For 1,500 robots a year we need the wheel that drives the hollow input of the forearm's roll reducer. The reducer's input face is the datum. It has a 34.98 mm spigot 9.5 mm long and six M4 threads, 8 mm deep, on a 44 mm circle; its rim is 52 mm across. A motor pinion of 37 teeth, module 1.25, runs 55 mm off the axis, its teeth 6 to 20 mm from the datum. The chamber is 88 mm in diameter and ends 28 mm from the datum, and a 28 mm cable tube, which turns with the forearm, passes through the centre. The wheel carries up to 3 N m at 3,400 rpm in grease, in both directions, and any play reaches the welding torch.

A 55 mm centre distance with 37 teeth on the pinion gives 51 here. The force is small, 3 / 0.032 = 94 N, so the work goes into accuracy and wear: 16MnCr5, hobbed, case hardened, with bore and flanks ground.

The teeth are 12 mm wide and lie 7 to 19 mm from the reducer, inside the pinion's 14 mm. A 52 mm hub, matching the reducer's rim, bridges the 7 mm between.

The 35 mm bore centres on the spigot with 0.02 mm of play and clears the cable tube by 3.5 mm all round. Six 4.5 mm holes run through the full 19 mm, and M4 × 25 screws reach 6 mm into their threads. Even at 2 kN each, friction holds 6 × 2,000 × 0.022 × 0.15 = 40 N m, so no key is needed. The 4 mm heads stand on the outer face, where 9 mm is free.

CAD program (CadQuery, mm):

```python
"""J4 gear. Z = 0 is the outer face, where the screw heads stand; the hub's end at Z = 19 lies on the reducer's input face."""

import math
import cadquery as cq

LEAD_IN = 0.5
BACKLASH = 0.05  # modules off the teeth of wheel and pinion alike: 0.125 in their mesh, which takes up 0.17 of error in the centres
CLEAR = {3: 3.4, 4: 4.5, 5: 5.5, 6: 6.6, 8: 9, 10: 11, 12: 13.5, 16: 18}
MODULE, TEETH, GEAR_END = 1.25, 51, 12
J4_INPUT_D = 52
J4_GEAR_BORE = 35
J4_GEAR_HUB = 19
J4_GEAR_SCREWS_PCD = 44


def blank():
    """The turned blank, with a chamfer on each proud corner."""
    tip, hub, bore = MODULE * (TEETH + 2) / 2, J4_INPUT_D / 2, J4_GEAR_BORE / 2
    return (
        cq.Workplane("XZ")
        .polyline([
            (bore + LEAD_IN, 0),
            (tip - LEAD_IN, 0),
            (tip, LEAD_IN),
            (tip, GEAR_END - LEAD_IN),
            (tip - LEAD_IN, GEAR_END),
            (hub, GEAR_END),
            (hub, J4_GEAR_HUB - LEAD_IN),
            (hub - LEAD_IN, J4_GEAR_HUB),
            (bore + LEAD_IN, J4_GEAR_HUB),
            (bore, J4_GEAR_HUB - LEAD_IN),
            (bore, LEAD_IN),
        ])
        .close()
        .revolve(360, (0, 0, 0), (0, 1, 0))
    )


def tooth_gaps():
    """Involute teeth of 20 degrees, one of them on +X."""
    pitch_r = MODULE * TEETH / 2
    base_r = pitch_r * math.cos(math.radians(20))
    root_r, tip_r = pitch_r - 1.25 * MODULE, pitch_r + 1.1 * MODULE
    step = 2 * math.pi / TEETH

    def involute(r):
        return math.sqrt(max((r / base_r) ** 2 - 1, 0)) - math.acos(min(base_r / r, 1))

    def half(r):
        return (math.pi / 2 - BACKLASH) * MODULE / (2 * pitch_r) + involute(pitch_r) - involute(r)

    def point(r, side, k):
        a = k * step + side * half(r)
        return r * math.cos(a), r * math.sin(a)

    gaps = cq.Workplane("XY").circle(tip_r + 2).moveTo(*point(root_r, -1, 0))
    for k in range(TEETH):
        if k:
            gaps = gaps.lineTo(*point(root_r, -1, k))
        gaps = (
            gaps.threePointArc(point(pitch_r, -1, k), point(tip_r, -1, k))
            .lineTo(*point(tip_r, 1, k))
            .threePointArc(point(pitch_r, 1, k), point(root_r, 1, k))
        )
    return gaps.close().extrude(GEAR_END)


screw_holes = (
    cq.Workplane("XY")
    .polarArray(J4_GEAR_SCREWS_PCD / 2, 0, 360, 6)
    .circle(CLEAR[4] / 2)
    .extrude(J4_GEAR_HUB)
)

result = blank().cut(screw_holes).cut(tooth_gaps())
```
